A servo motor drives an AT5 belt, 10 mm wide, from 30 teeth on its shaft. Design the toothed body.

Measure forward from the motor's mounting face. The shaft is 14 h6, with a shoulder at 4 mm and its end at 30. Its key is 5 mm wide, lies from 5 to 25 and stands 2 mm proud. The belt's centre line is at 19.5. The machine's plate fills the first 6 mm and has a 50 mm bore.

On the motor side of the teeth sits a pressed steel rim, 53 mm across and 1 mm thick, with a 41.2 mm bore. It must be held for good. With that rim the pulley cannot pass the plate, so it goes on from the front, and its fixing must be reached with the motor bolted in place.

Loads are 3.82 Nm at peak, both ways, and 200 N of belt pull. Space ends 40 mm in front. Volume is 20,000 a year.

Pressing and sintering form 30 teeth and the keyway in one stroke, which at 20,000 a year beats cutting them. Only the seats are turned and the screw holes tapped; then the steel is blackened.

The toothed part is 46.55 mm across and 13 mm wide, which leaves the belt 1.5 mm each side. Behind it, a 41 mm seat takes the rim. A groove in that seat, 0.6 mm wide, receives the rim's inner edge when it is coined in. A 29 mm boss then reaches 2 mm into the plate's bore, to the shaft's shoulder. In front stands a 39 mm hub, and the whole is 31 mm long.

At peak torque the key carries 3.82 Nm / 7 mm = 546 N over about 17.5 x 2 mm, or 16 MPa.

Two M4 set screws lie on the belt line in tooth gaps, where a key reaches them in front of the plate. One presses on the key, the other on the shaft. They end below the tooth floor, clear of the belt. Their 4 mm holes are wider than a gap, which has 3.7 mm at its mouth and 2.7 mm at its floor, so they cut into the flanks over up to 3 mm of the belt's 10. The edges there must be deburred, to spare the belt.

The model, in CadQuery:

```python
"""Pulley: z = 0 is the front face of its hub, 35 mm in front of the motor's mounting face, and Z runs toward the motor.

SHOULDER_Z, PULLEY_Z and BELT_Z count from the mounting face instead, negative forward.
"""

import math
import cadquery as cq

SHOULDER_Z = -4
KEY = (5, 5, 20)
TEETH, PULLEY_D, BELT_GROOVE = 30, 46.55, (3.7, 2.7, 1.1)        # groove: mouth, floor, depth
PULLEY_Z, PULLEY_HUB_D, PULLEY_HUB_L, TEETH_FROM, TEETH_W = -35, 39, 7.5, 9, 13
TEETH_TO, PULLEY_L = TEETH_FROM + TEETH_W, SHOULDER_Z - PULLEY_Z
BELT_Z = PULLEY_Z + TEETH_FROM + TEETH_W / 2
RIM_SEAT_D, PULLEY_BOSS_D, PULLEY_BORE, PULLEY_KEYWAY_TO = 41, 29, 14, 9.3
RIM_SEAT_L = 1.8
STAKE_D = 40.4
STAKE_H = 0.6
SET_SCREW, SET_SCREW_ANGLES = (4, 10), (0, 22 * 360 / TEETH)      # in two tooth gaps, where a key reaches them on the mounted motor
KEY_PLAY, PULLEY_LEAD_IN = 0.1, 0.2


def half_section(corners):
    """Section through (diameter, z) corners, to revolve about Z."""
    return cq.Workplane("XZ").polyline([(d / 2, z) for d, z in corners]).close()


def keyed_bore(d, key_w, to, length):
    bore = cq.Workplane("XY").circle(d / 2).extrude(length)
    return bore.union(cq.Workplane("XY").box(to, key_w, length, centered=(False, True, False)))


def pulley_teeth():
    mouth, floor, depth = BELT_GROOVE
    r = PULLEY_D / 2
    groove = (
        cq.Workplane("XY", origin=(0, 0, TEETH_FROM))
        .polyline([(r - depth, floor / 2), (r - depth, -floor / 2), (r + depth, floor / 2 - mouth), (r + depth, mouth - floor / 2)])
        .close()
        .extrude(TEETH_W)
        .edges("|Z").edges("<X").fillet(0.5)
    )
    grooves = cq.Workplane("XY").polarArray(0, 0, 360, TEETH).eachpoint(lambda loc: groove.val().moved(loc))
    return (
        cq.Workplane("XY", origin=(0, 0, TEETH_FROM))
        .circle(r)
        .extrude(TEETH_W)
        .cut(grooves)
        .edges("|Z")
        .filter(lambda e: math.hypot(e.Center().x, e.Center().y) > r - 0.01)
        .fillet(0.4)
    )


groove, seat = TEETH_TO + STAKE_H, TEETH_TO + RIM_SEAT_L
p = half_section([(0, 0), (PULLEY_HUB_D - 2, 0), (PULLEY_HUB_D - 0.4, 0.8), (PULLEY_HUB_D, 0.8), (PULLEY_HUB_D, PULLEY_HUB_L), (RIM_SEAT_D, PULLEY_HUB_L),
                  (RIM_SEAT_D, TEETH_TO), (STAKE_D, TEETH_TO), (STAKE_D, groove), (RIM_SEAT_D, groove), (RIM_SEAT_D, seat),
                  (PULLEY_BOSS_D, seat), (PULLEY_BOSS_D, PULLEY_L - 0.5), (PULLEY_BOSS_D - 1, PULLEY_L), (0, PULLEY_L)]).revolve(360, (0, 0, 0), (0, 1, 0))
p = p.union(pulley_teeth())
p = p.cut(keyed_bore(PULLEY_BORE, KEY[0] + KEY_PLAY, PULLEY_KEYWAY_TO, PULLEY_L))

lead_in = cq.Solid.makeCone(PULLEY_BORE / 2, PULLEY_BORE / 2 + PULLEY_LEAD_IN, PULLEY_LEAD_IN, pnt=cq.Vector(0, 0, PULLEY_L - PULLEY_LEAD_IN))
p = p.cut(cq.Workplane(obj=lead_in))

screw_hole = cq.Workplane("YZ", origin=(0, 0, BELT_Z - PULLEY_Z)).circle(SET_SCREW[0] / 2).extrude(PULLEY_D)
for a in SET_SCREW_ANGLES:
    p = p.cut(screw_hole.rotate((0, 0, 0), (0, 0, 1), a))

result = p
```
